Two of these swing outward on a motor's shaft to work its starting switch: near 2,250 rpm each must overcome about 17 N at a sliding collar and snap it 4 mm forward, then stay out at 2,850 rpm. Each turns with a 3 mm pin, 37 mm from the shaft axis, in a fork 14.6 mm wide. The collar's groove is 4.3 mm wide between flanges of 64 mm diameter, and its middle rests 2 mm behind the pin; a spring of 39 mm diameter fills the space round the shaft, and the fork's base lies 19 mm ahead of the pin. That makes 100,000 a year.

One outline, 14 mm thick throughout, can be pressed straight in a die, so the weight is sintered steel: dense, and cheap at 100,000 a year. Only the pin's hole is drilled. The thickness leaves 0.3 mm a side in the fork.

It is a bell crank. A round 4 mm finger works in the collar's groove, 6.5 mm inboard of the pin. It swings from 2 mm behind the pin to 2 mm ahead, 34 degrees in all, so it hardly slides in the groove.

The mass hangs forward and inboard, ending 1.5 mm from the spring. At rest its centre lies about 4.4 mm ahead of the pin; swung out, about 7 mm. The leverage grows as it moves, so the weight snaps over instead of creeping.

About 17 g at 31 mm radius and 236 rad/s pulls with 29 N. The parts farthest ahead of the pin lie nearest the shaft and pull less, so the whole pull acts about 4.0 mm ahead of the pin, not 4.4. That gives 29 × 4.0 / 6.5 = 18 N at the finger, barely over the 17 N needed. The exact speed has to be tested.

The part in build123d (millimetres):

```python
"""Weight."""

from build123d import *

PIVOT_R = 37
PIN_D = 3
WEIGHT_T = 14
FINGER_R = 30.5
FINGER_D = 4
SPRING_OD = 39
STROKE = 4


def outline(corners):
    with BuildSketch() as sketch:
        Polygon(*[c[:2] for c in corners], align=None)
        for u, v, radius in [c for c in corners if len(c) == 3]:
            fillet(sketch.vertices().sort_by_distance((u, v, 0))[0], radius)
    return sketch.sketch


def weight_outline():
    """A bell crank about its pivot. The mass lies well inboard, so its leverage grows faster than the spring's force and the governor snaps over."""
    tip, heel = (FINGER_R - PIVOT_R, STROKE / 2), SPRING_OD / 2 + 1.5 - PIVOT_R
    with BuildSketch() as crank:
        add(outline([(3.8, 3.8, 3), (-1.8, 3.8, 2), (-4, 2.2, 1.5), (tip[0], tip[1] + 1.2), (tip[0], tip[1] - 1.2), (-4.2, -0.2, 0.8), (-4.2, -3.2, 1),
                     (heel, -3.2, 1), (heel, -11.5, 2), (-7, -11.5, 3), (3.8, -3, 3)]))
        with Locations(tip):
            Circle(FINGER_D / 2)
        fillet(crank.vertices().sort_by_distance(tip)[:2], 0.6)
    return crank.sketch


with BuildPart() as weight:
    extrude(weight_outline(), WEIGHT_T / 2, both=True)
    Hole(PIN_D / 2)

result = weight.part
```
